A gripper fork hangs from a robot's arm and swings through 90 degrees and back in each cycle. We need the pin it swings on.

- Fork: 40 mm wide overall, with two aluminium cheeks, each 8.95 mm thick and 22.1 mm apart. Both are reamed to 12.00 mm, with 0.5 mm chamfers at the outer mouths.
- Stem between the cheeks: two self-lubricating bronze bushes, 12.00 mm bore, each 8 mm long plus its flange, 22 mm over the flanges.
- The pin must turn with the fork, so that only the bronze wears, and must not work its way out.
- It goes in from one side, after fork and stem are in place, and must come out again for service.
- Load across the pin: up to 820 N, when the fork is held against its stop in the turned position.
- Three shifts in warm, oily, dusty air; 300 a year.

Wear matters here, not strength: 820 N gives 3.6 MPa in double shear and 4.3 MPa on the bushes (820 / (12 x 16)). The pin is therefore C45, turned, hardened and ground, so that it stays smooth in the bronze.

To turn with the fork it is pressed into one cheek only. The first 8.5 mm under the head measure 12.02 mm for the 12.00 mm bore. Everything beyond is 11.96 mm, so the pin slides freely through the bushes and the far cheek, and tightens only at the end of its travel. It can be driven out the same way.

A 16 mm head, 2.5 mm thick, stops it against the first cheek. The 0.4 mm radius under the head fits inside the bore's chamfer. Past the far cheek, 40.2 mm from the head, a groove 9 mm in diameter and 1.3 mm wide takes a standard E-clip, which keeps the pin in if the press fit ever loosens. The end is chamfered 0.5 mm to find the bores.

The part in CadQuery (millimetres):

```python
"""Hinge pin."""

import cadquery as cq

hinge_d = 12
stem_t = 20
bush_wall = 1
pin_press = 0.02
pin_play = 0.04
fork_gap = stem_t + 2 * bush_wall + 0.1
fork_w = 40


def pin_profile(d, grip, seat, groove_d, groove_w):
    """A headed pin, pressed into the first lug by the seat under its head, with a running fit beyond it and a groove for a DIN 6799 clip."""
    tight, r, neck, end = (d + pin_press) / 2, (d - pin_play) / 2, grip + 0.2, grip + 0.2 + groove_w + 2.5
    return (
        cq.Workplane("XZ")
        .moveTo(0, -2.5)
        .lineTo(d / 2 + 1.5, -2.5)
        .lineTo(d / 2 + 2, -2)
        .lineTo(d / 2 + 2, 0)
        .lineTo(tight + 0.4, 0)
        .tangentArcPoint((tight, 0.4), relative=False)
        .lineTo(tight, seat)
        .lineTo(r, seat + 0.3)
        .lineTo(r, neck)
        .lineTo(groove_d / 2, neck)
        .lineTo(groove_d / 2, neck + groove_w)
        .lineTo(r, neck + groove_w)
        .lineTo(r, end - 0.5)
        .lineTo(r - 0.5, end)
        .lineTo(0, end)
        .close()
    )


fork_seat = (fork_w - fork_gap) / 2 - 0.45
hinge_pin = pin_profile(hinge_d, fork_w, fork_seat, 9, 1.3)

result = hinge_pin.revolve(360, (0, 0, 0), (0, 1, 0))
```
